A robot's hand tilts about a cross axis. On one side a reducer carries it; on the other, this part must give it a journal and also house a small drive shaft on the same axis. Distances run outward from the wrist centre.

- Wrist body: 68 mm bore, face at 56 mm, four M6 threads on an 82 mm circle.
- Hand's bearing: 65 × 100 × 18, from 74 to 92 mm. It must float endwise, since the reducer locates the hand.
- Lip seal for a 95 mm track, from 59 to 65 mm.
- Drive shaft bearings: 20 × 42 × 12, at 42 to 54 and 74 to 86 mm, fitted from outside.
- A mitre gear's teeth end at 34 mm; its 30 mm hub reaches 42 mm.
- A larger mitre gear, 84 mm across, turns on the forearm's axis, square to this one. From 38 mm outward its teeth stay at least 33 mm from the tilt axis.
- Up to 8 kN radially on the hand's bearing; slow tilting.
- Scale outside the seal, grease inside; 300 a year.

One turned piece of C45 does three jobs: spigot, seal track and journal. The three must be concentric, so they are ground in one holding.

The spigot fills the 68 mm bore. Behind it a 95 mm flange, 10 mm thick, bolts to the body, and its rim is the seal's track, which spares a separate ring. The four M6 heads fit between that rim and a 71 mm collar.

The journal is 64.98 mm, a sliding fit in the bearing. It begins at 73 mm, 1 mm before the inner ring, so the ring can float. With 8 kN on the bearing, the 71 mm collar over a 42 mm bore sees only about 4 MPa; stiffness and fits decide the sizes.

Inside, a 42 mm bore takes both small bearings from outside, against a lip at 42 mm. That lip is 36 mm wide, so the gear's hub passes. A circlip groove at 86 mm holds the outer bearing. The inner end stops at 38 mm, 4 mm from the gear's teeth. Up to 46 mm it is only 54 mm across, which leaves 6 mm to the larger gear; at the spigot's 68 mm it would foul that gear's teeth.

CAD program (build123d, mm):

```python
"""Wrist trunnion."""

import math
from collections import namedtuple
from build123d import *

X, Y, Z = "XYZ"
CENTRE = ((0, 0),)


def polar(radius, angle, centre=(0, 0)):
    return (centre[0] + radius * math.cos(math.radians(angle)), centre[1] + radius * math.sin(math.radians(angle)))


def ring(circle, count, centre=(0, 0), turn=0):
    """A bolt circle."""
    return tuple(polar(circle / 2, (k + 0.5) * 360 / count + turn, centre) for k in range(count))


LEAD = 0.5
CLEAR = {3: 3.4, 4: 4.5, 6: 6.6, 8: 9, 10: 11, 12: 13.5, 16: 17.5, 20: 22}
Bearing = namedtuple("Bearing", "bore outside width grams")
B6004 = Bearing(20, 42, 12, 69)
B6013 = Bearing(65, 100, 18, 430)
Circlip = namedtuple("Circlip", "seat groove thick slot rim")
CLIP_42 = Circlip(42, 44.5, 1.75, 1.85, 36)
NOSE_HALF = 56
CARRIER_PILOT, CARRIER_FLANGE, CARRIER_SCREWS = 68, 10, ring(82, 4)
CHEEK_OUTER = 92
LINER_D = 110
CHEEK_SEAL = (95, LINER_D, 6)  # it runs on the trunnion's flange, and keeps grease in and scale off the cheek's bearing
CROSS_BEARINGS = (42, 74)
CROSS_SHOULDER = 36


def point(axis, at, level):
    """The point at that level along the axis; at holds the other two coordinates in their order."""
    u, v = at
    return Vector(*{X: (level, u, v), Y: (u, level, v), Z: (u, v, level)}[axis])


def place(axis, level, way=1, at=(0, 0)):
    return Plane(point(axis, at, level), x_dir=point(axis, (1, 0), 0), z_dir=point(axis, (0, 0), way)).location


def places(axis, level, way, spots):
    return [place(axis, level, way, at) for at in spots]


def boss(axis, d, a, b, spots=CENTRE, mode=Mode.ADD):
    with Locations(*places(axis, (a + b) / 2, 1, spots)):
        Cylinder(d / 2, abs(b - a), rotation=(0, 0, 100), mode=mode)


def bore(axis, d, a, b, spots=CENTRE):
    boss(axis, d, a, b, spots, Mode.SUBTRACT)


def revolved(axis, profile, spots=CENTRE, mode=Mode.ADD):
    """A round body from (diameter, level) pairs."""
    with BuildSketch(Plane.XZ) as section:
        with BuildLine():
            Polyline((0, profile[0][1]), *((d / 2, level) for d, level in profile), (0, profile[-1][1]), close=True)
        make_face()
    body = revolve(section.sketch, Axis.Z, mode=Mode.PRIVATE)
    with Locations(*places(axis, 0, 1, spots)):
        add(body, rotation=(0, 0, 100), mode=mode)


def turned(start, *steps, mode=Mode.ADD):
    """Steps (diameter, up to z) along z, every outer corner chamfered."""
    out, profile = (1 if mode == Mode.ADD else -1), []
    for k, (d, end) in enumerate(steps):
        before, after = (not 0 <= j < len(steps) or out * (d - steps[j][0]) > 3 * LEAD for j in (k - 1, k + 1))
        profile += [(d - 2 * out * LEAD, start), (d, start + LEAD)] if before else [(d, start)]
        profile += [(d, end - LEAD), (d - 2 * out * LEAD, end)] if after else [(d, end)]
        start = end
    revolved(Z, profile, mode=mode)


def bored(start, *steps):
    turned(start, *steps, mode=Mode.SUBTRACT)


CROSS_CLIP_AT = CROSS_BEARINGS[1] + B6004.width
CHEEK_JOURNAL = B6013.bore - 0.02  # the inner ring floats, for the bend reducer locates the hand

with BuildPart() as carrier:
    turned(CROSS_BEARINGS[0] - 4, (54, NOSE_HALF - 10), (CARRIER_PILOT - 0.03, NOSE_HALF), (CHEEK_SEAL[0], NOSE_HALF + CARRIER_FLANGE), (71, CHEEK_OUTER - B6013.width - 1), (CHEEK_JOURNAL, CHEEK_OUTER))
    bored(CROSS_BEARINGS[0] - 4, (CROSS_SHOULDER, CROSS_BEARINGS[0]), (B6004.outside, CHEEK_OUTER))
    bore(Z, CLIP_42.groove, CROSS_CLIP_AT, CROSS_CLIP_AT + CLIP_42.slot)
    bore(Z, CLEAR[6], NOSE_HALF, NOSE_HALF + CARRIER_FLANGE, CARRIER_SCREWS)

result = carrier.part
```
